Please design the most heavily loaded pinion in a small servo, the one that turns the output wheel. Measure along its axis from the end that sits in its own wheel, z = 0.

- Own wheel: 2 mm thick, z = 0 to 2, with a hole of 14 tooth spaces, module 0.4, cut off at 5.79 mm across and countersunk on the side facing the output mesh.
- Output wheel: 40 teeth, module 0.4, 20 degrees, shift −0.3, z = 2.6 to 6.1 mm, centres 10.8 mm. It supplies the backlash.
- Inside: a bronze bush, 3.01 mm outside, carries the pinion on a fixed pin and must not turn in it.
- Ends: a fixed flange at z = −0.1 mm, another gear at z = 5.8 mm.

The output stalls at 1.0 N m. Bores of 3 mm and more can be ground here. It runs greased; 30,000 a year.

Centres of 10.8 mm at module 0.4 mean 54 teeth in the pair, so this pinion has 14, shifted by +0.3 to match the wheel and avoid undercut.

The stall force is 1,000 / 8 = 125 N. The pinion must end before the gear at z = 5.8 mm, so at 5.7 mm long it shares only 3.1 mm of face with the output wheel. Root stress is about 125 / (3.1 x 0.4 x 0.3) = 340 MPa. I use 42CrMo4, hobbed and then hardened to 48 HRC.

Hardening moves the bore, but at 3.0 mm it can be ground afterwards, which gives the bush its 0.01 mm press. About 0.9 mm of metal remains under the teeth. The bore's mouth is countersunk for the bush.

The first 2 mm is topped to a 5.8 mm stub, also ground. It presses into the wheel by 0.01 mm on its tips and is driven through its teeth. A chamfer leads it in.

The model, in FreeCAD:

```python
"""Third pinion."""

import math
import FreeCAD as App
import Part
from FreeCAD import Vector

PINION_3 = (0.4, 14, 0.3)
PRESSURE_ANGLE, BACKLASH = 20, 0.03  # of each mesh, all taken off the wheel's teeth
END_PLAY = 0.1
LEAD_IN = 0.3
BUSH_3_BORE = 3
STUB_3_D = 5.8
GEAR_1_Z = 23.4
PINION_1_L = 3.7
GEAR_TOP_Z, WHEEL_3_T = 32.9, 2
PINION_3_Z = GEAR_1_Z + PINION_1_L + END_PLAY
PINION_3_L = GEAR_TOP_Z - PINION_3_Z


def tip_d(gear):
    module, teeth, shift = gear
    return module * (teeth + 2 + 2 * shift)


def root_d(gear):
    module, teeth, shift = gear
    return module * (teeth - 2.5 + 2 * shift)


def polar(radius, degrees):
    return Vector(radius * math.cos(math.radians(degrees)), radius * math.sin(math.radians(degrees)), 0)


def thinning(gear):
    """Wheels, which are shifted inward and have the broader tips, give all of the backlash."""
    return BACKLASH if gear[2] < 0 else 0


def flank(gear):
    """(radius, half the tooth's angle) from root to tip along the involute."""
    module, teeth, shift = gear
    alpha = math.radians(PRESSURE_ANGLE)
    pitch_r = module * teeth / 2
    base_r, root_r, top_r = pitch_r * math.cos(alpha), root_d(gear) / 2, tip_d(gear) / 2
    thickness = module * (math.pi / 2 + 2 * shift * math.tan(alpha)) - thinning(gear)
    points = []
    for radius in (base_r, (2 * base_r + top_r) / 3, top_r):
        roll = math.acos(base_r / radius)
        points.append((radius, math.degrees(thickness / 2 / pitch_r + math.tan(alpha) - alpha - math.tan(roll) + roll)))
    return [(root_r, points[0][1])] + points


def gear_outline(gear):
    """Spur teeth, the first one centred on +x."""
    points, pitch = flank(gear), 360 / gear[1]
    (root_r, root_a), top_r = points[0], points[-1][0]
    edges = []
    for k in range(gear[1]):
        middle = k * pitch
        up = [polar(r, middle - a) for r, a in points]
        down = [polar(r, middle + a) for r, a in points]
        edges += [
            Part.LineSegment(up[0], up[1]).toShape(),
            Part.Arc(up[1], up[2], up[3]).toShape(),
            Part.Arc(up[3], polar(top_r, middle), down[3]).toShape(),
            Part.Arc(down[3], down[2], down[1]).toShape(),
            Part.LineSegment(down[1], down[0]).toShape(),
            Part.Arc(down[0], polar(root_r, middle + pitch / 2), polar(root_r, middle + pitch - root_a)).toShape(),
        ]
    return Part.Face(Part.Wire(edges))


def mouth(d, angle=90):
    """The cone of a countersink that is d across at z = 0, and points up."""
    return Part.makeCone(d / 2, 0, d / 2 / math.tan(math.radians(angle / 2)))


def pinion(gear, length, bore, stub_d, stub_l, lead_in):
    """A pinion whose lower end is topped and chamfered to a stub for its wheel; lead_in is the cone at its bore's mouth."""
    piece = gear_outline(gear).extrude(Vector(0, 0, length))
    topping = Part.makeCylinder(tip_d(gear), stub_l)
    topping = topping.cut(Part.makeCone(stub_d / 2 - LEAD_IN, stub_d / 2, LEAD_IN))
    topping = topping.cut(Part.makeCylinder(stub_d / 2, stub_l - LEAD_IN, Vector(0, 0, LEAD_IN)))
    topping.rotate(Vector(0, 0, 0), Vector(0, 0, 1), 180 / gear[1])  # puts the seams between two teeth
    piece = piece.cut(topping)
    piece = piece.cut(Part.makeCylinder(bore / 2, length))
    return piece.cut(lead_in)


def make_third_pinion():
    return pinion(PINION_3, PINION_3_L, BUSH_3_BORE, STUB_3_D, WHEEL_3_T, mouth(BUSH_3_BORE + 2 * LEAD_IN))


result = make_third_pinion()
Part.show(result)
```
